The gas vent in the underside of an outdoor fuse carrier needs a cover that keeps out insects, spray and fingers, yet leaves at once when the fuse blows. Heights are from the vent's mouth.

- Vent: a 23.8 mm round hole joined to a slot 10.9 mm wide, which ends 31.2 mm from the hole's centre. Its plastic walls narrow upward by 0.6 degrees a side.
- Above it waits a spring-driven indicator, with its nose at 4.5 mm. It starts with 66 N and must push the cover right out. Hot gas follows.
- A finger pressing from below must not push the cover in.
- On the underside there is room up to 16 mm from the hole's centre, where a handle eye begins opposite the slot, and 34 mm on the slot's side.
- The cover is renewed by hand with each fuse link. New fuses alone need 20,000 a year.

This cover has to hold lightly in one direction and firmly in the other. It is a soft plug with a flange, compression moulded in EPDM, which stands weather.

The flange is 3 mm thick and laps the vent's edge by about 1.8 mm all round, so a finger from below only presses it against the handle.

The plug follows the vent's keyhole shape and is 4 mm high, which leaves 0.5 mm below the indicator's nose. Its body is slightly smaller than the vent. Only a bead round its upper edge, 1.5 mm high, is squeezed, by about 0.3 mm a side. The plug is hollow with 2 mm walls, so the bead can give way as it goes in or out. The bead is small enough to strip from the mould. The force that frees it must be tested against the indicator's 66 N.

The model, in build123d:

```python
"""Closure. A soft cap in the vent, renewed with the link: the indicator or the gas pushes it out, and its flange keeps fingers from pushing it in."""

from math import radians, tan
from build123d import *

DOWN = (Align.CENTER, Align.CENTER, Align.MAX)
DRAFT = 0.6  # of the mouldings
SLOPE = tan(radians(DRAFT))
VENT_D, VENT_SLOT_W, VENT_SLOT_END = 23.4, 10.5, 31
CLOSURE_T, CLOSURE_LAP, CLOSURE_H, CLOSURE_WALL, CLOSURE_BEAD, CLOSURE_GRIP = 3, 2, 4, 2, 1.5, 0.5


def keyhole(grow, height):
    """The vent's outline at its narrow top, grown all round and hanging from z = 0 with draft: a round hole with a slot to one side."""
    with BuildPart() as vent:
        Cone(VENT_D / 2 + grow + height * SLOPE, VENT_D / 2 + grow, height, align=DOWN)
        with BuildSketch(), Locations(((VENT_SLOT_END + grow) / 2, 0)):
            RectangleRounded(VENT_SLOT_END + grow, VENT_SLOT_W + 2 * grow, 3 + grow)
        extrude(amount=-height, taper=-DRAFT)
    return vent.part


with BuildPart() as closure:
    add(keyhole(CLOSURE_LAP, CLOSURE_T))
    with Locations((0, 0, CLOSURE_H)):
        add(keyhole(0, CLOSURE_H))
        add(keyhole(CLOSURE_GRIP, CLOSURE_BEAD))
        add(keyhole(-CLOSURE_WALL, CLOSURE_H), mode=Mode.SUBTRACT)

result = closure.part
```
